The far end of a linear axis's chip cover is open and has to be both closed and tied down to the block it rests on. The cover is a crowned channel, 88 mm wide, with skirts from 53 above the machine bed, upright sides to 67 and a crown at 71; its end is flush with the block's rear face. M3 threads face outward at 16 mm either side of the middle: two in the cover at 66.5, two in the block at 57.5. The cap comes off whenever the axis is greased, sees only handling loads, and is needed 1,000 times a year.

Cover and block end in one plane, so a flat plate can close the one and tie it to the other without a bend. I cut it by laser from 2 mm sheet in 5052-H32, holes included, which needs no tool of its own. Tumbling takes off the burrs, and the plate is anodised.

The outline repeats the cover's, 88 wide and 18 high with the same crown, so no edge stands out to catch a sleeve or chips. The four lower and upper corners are rounded to 1 mm.

Four 3.4 mm holes take the M3 screws: the upper pair pulls the cap to the cover, the lower pair to the block. The 0.4 mm of play in each lets both pairs start even if the cover sits slightly high or to one side. With four screws out, the cover's end is free.

The part in build123d (millimetres):

```python
"""Cover cap."""

from build123d import *

CLEAR = {3: 3.4, 4: 4.5, 5: 5.5}


def both(x, *others):
    """A left and a right place for each of the other coordinates."""
    return [(side * x, other) for other in others for side in (-1, 1)]


COVER_W = 88
COVER_LOW_Z = 53
COVER_EDGE_Z = 67
COVER_CROWN_Z = 71
COVER_PORTS = both(16, 66.5)
CAP_T, CAP_HOLES = 2, both(16, 57.5)  # the cap ties the cover's far end to the end block


def front(y):
    """The plane at y that looks toward -y; its axes are x and z."""
    return Plane.XZ.offset(-y)


def on_front(places, y):
    return [Pos(x, y, z) * Rot(90, 0, 0) for x, z in places]


def turned(outline, axis=Axis.Z):
    """A solid of revolution from (radius, length) corners, about z or y."""
    with BuildPart() as solid:
        with BuildSketch(Plane.XZ if axis == Axis.Z else Plane.XY):
            Polygon(*outline, align=None)
        revolve(axis=axis)
    return solid.part


def bore(d, depth, mouth=0):
    """A flat-bottomed hole down from z = 0, with a chamfered mouth."""
    rim = [(d / 2 + mouth, 0), (d / 2, -mouth)] if mouth else [(d / 2, 0)]
    return turned([(0, 0), *rim, (d / 2, -depth), (0, -depth)])


def sink(tool, places):
    """Takes a tool's shape out of the part that is being built, at each place."""
    with Locations(*places):
        add(tool, mode=Mode.SUBTRACT)


def corners(sketch, *places):
    """The sketch's vertices at these places, right and left."""
    return [v for v in sketch.vertices() if any(abs(abs(v.X) - x) + abs(v.Y - z) < 1e-4 for x, z in places)]


def crowned(half, low, edge, crown):
    """A face with upright sides and an arched top."""
    with BuildSketch() as face:
        with BuildLine():
            Polyline((-half, edge), (-half, low), (half, low), (half, edge))
            ThreePointArc((half, edge), (0, crown), (-half, edge))
        make_face()
    return face.sketch


def cap_outline():
    with BuildSketch() as outline:
        add(crowned(COVER_W / 2, COVER_LOW_Z, COVER_EDGE_Z, COVER_CROWN_Z))
        fillet(corners(outline, (COVER_W / 2, COVER_EDGE_Z), (COVER_W / 2, COVER_LOW_Z)), 1)
    return outline.sketch


with BuildPart() as cap:
    extrude(front(0) * cap_outline(), CAP_T, dir=(0, 1, 0))
    sink(bore(CLEAR[3], CAP_T), on_front(COVER_PORTS + CAP_HOLES, 0))

result = cap.part
```
